A long, thin compression spring lifts a hollow pin and would buckle if left free. This part guides it from inside.

Measured up from the base plate's top face:
- The spring stands on the base: 13.2 mm inside, 16 mm outside, 106 mm long with the pin down and 156 mm with it up.
- The pin's 17 mm bore takes the spring's upper end. The bore's closed end is at 106 mm with the pin down, and at 104 mm if a load pushes it to its lowest point. With the pin raised, the bore's mouth is at 59 mm.
- The base will get a pocket to suit, 1.5 mm deep, with a hole for an M4 screw that reaches 8.5 mm into the part.

The only load is the spring's light rubbing, without lubrication. We build 500 units a year.

The spring needs support at every height: by this rod below and by the pin's bore above. The two must overlap when the pin is up, and the rod must not touch the bore's end when the pin is at its lowest.

A length of 104 mm, less 1.5 mm in the pocket, puts the tip at 102.5 mm. That is 1.5 mm short of the lowest bore end, and still 43.5 mm inside the raised pin.

The diameter is 12 mm, which leaves 0.6 mm all round inside the spring. That is enough to slide and too little to buckle.

Strength hardly matters, so I choose free-cutting steel 11SMnPb30, as bright bar that needs no turning on its outside. The foot is tapped M4, 11 mm deep. A 2 mm chamfer at the nose lets coils pass without catching, and blackening gives light rust protection.

CAD program (FreeCAD, mm):

```python
"""Spring rod. z = 0 is its foot, in the pocket 1.5 mm below the base plate's top face."""

import math
import FreeCAD as App
import Part
from FreeCAD import Vector

CORE = {3: 2.5, 4: 3.3, 5: 4.2, 6: 5}
TAP_RUN = 2.5  # a blind hole is drilled this much deeper than it is tapped
DRILL_POINT = 118
LEAD_IN = 0.5
ROD_TAP = 11
SPRING_ROD_D, SPRING_ROD_L, SPRING_ROD_NOSE = 12, 104, 2


def point_length(d):
    return d / 2 / math.tan(math.radians(DRILL_POINT / 2))


def tapped_hole(size, depth, run=TAP_RUN):
    """The hole's body, from its mouth at the origin up along z."""
    core, drilled = CORE[size], depth + run
    thread = Part.makeCylinder(size / 2, depth)
    drill = Part.makeCylinder(core / 2, drilled)
    point = Part.makeCone(core / 2, 0, point_length(core), Vector(0, 0, drilled))
    return thread.multiFuse([drill, point]).removeSplitter()


rod = Part.makeCylinder(SPRING_ROD_D / 2, SPRING_ROD_L)
rod = rod.makeChamfer(SPRING_ROD_NOSE, [e for e in rod.Edges if e.CenterOfMass.z > SPRING_ROD_L - 0.01])
rod = rod.makeChamfer(LEAD_IN, [e for e in rod.Edges if e.CenterOfMass.z < 0.01])
rod = rod.cut(tapped_hole(4, ROD_TAP))

result = rod
Part.show(result)
```
